- Closes the rear of a 10 mm air cylinder and stops the piston there.
- Datum: the face that bears on the retaining ring; distances run forward, into the bore.
- Housing: 11.03 recess up to a step at 1.5, then a short taper to the 10.03 bore from 2.2 on.
- Seal: O-ring 7.2 x 1.5.
- A 1.3 mm airway enters the bore's side at 8.0. It must stay open.
- The piston's flat rear face lands at 9.0.
- Loads at 0.6 MPa: 47 N of air pressure, 40 N from the landing piston.
- At 0.1 MPa the air must still start the seated piston against 3.6 N of friction.
- The ring must always be able to snap into its groove. Yearly need: 3,000.

Every surface is round, so the cap is turned from 6061 bar, parted off, faced and anodised.

A 10.9 mm flange takes the ring. It is 1.35 mm thick, which leaves 0.15 mm to the housing's step, so the cap never holds the ring out of its groove. The 9.9 mm spigot carries the O-ring in a groove with a 7.5 mm floor. The gap there is 1.26 mm, which squeezes the 1.5 mm cord by 16 %.

The spigot ends at 7.0 mm, short of the airway's edge at 7.35 mm. From there a stop of only 5 mm diameter, chamfered to 4.4 mm at its face, goes on to 9.0 mm. Air flows round it and reaches π/4 × (10² − 4.4²) = 63 mm² of the seated piston: 6.3 N at 0.1 MPa, enough to start it. A stop as wide as the bore would cover the piston and the airway.

The model, in build123d:

```python
"""Rear cap. Rear cap: flange, sealed spigot, and the stop on which the piston lands."""

from build123d import *

LEAD = 0.3
RECESS_D, RECESS_DEPTH = 11, 2  # the housing's recess, and the ring's depth in it; the Z sizes below count from the housing's rear face, 3 mm behind the datum
BORE_D = 10
RING_T = 1
CAP_SEAT_Z = 4.5
CAP_PLAY, CAP_SPIGOT_Z, CAP_STOP_D, CAP_STOP_Z, CAP_GROOVE_Z = 0.1, 10, 5, 12, 6.5
CAP_END_PLAY = 0.15  # between flange and step, so that the ring always finds its groove
CAP_GROOVE_D = 7.5
CAP_GROOVE_W = 2
CAP_Z, CAP_FLANGE_Z = RECESS_DEPTH + RING_T, CAP_SEAT_Z - CAP_END_PLAY  # the air holds it against the ring
CAP_SECTION = [(r, z - CAP_Z) for r, z in [
    (CAP_STOP_D / 2 - LEAD, CAP_STOP_Z), (CAP_STOP_D / 2, CAP_STOP_Z - LEAD), (CAP_STOP_D / 2, CAP_SPIGOT_Z),
    ((BORE_D - CAP_PLAY) / 2 - LEAD, CAP_SPIGOT_Z), ((BORE_D - CAP_PLAY) / 2, CAP_SPIGOT_Z - LEAD), ((BORE_D - CAP_PLAY) / 2, CAP_FLANGE_Z),
    ((RECESS_D - CAP_PLAY) / 2, CAP_FLANGE_Z), ((RECESS_D - CAP_PLAY) / 2, CAP_Z)]]

with BuildPart() as cap:
    with BuildSketch(Plane.XZ):
        Polygon((0, 0), *reversed(CAP_SECTION), (0, CAP_STOP_Z - CAP_Z), align=None)
        with Locations((CAP_GROOVE_D / 2, CAP_GROOVE_Z - CAP_Z)):
            Rectangle(BORE_D, CAP_GROOVE_W, align=Align.MIN, mode=Mode.SUBTRACT)
    revolve(axis=Axis.Z)

result = cap.part
```
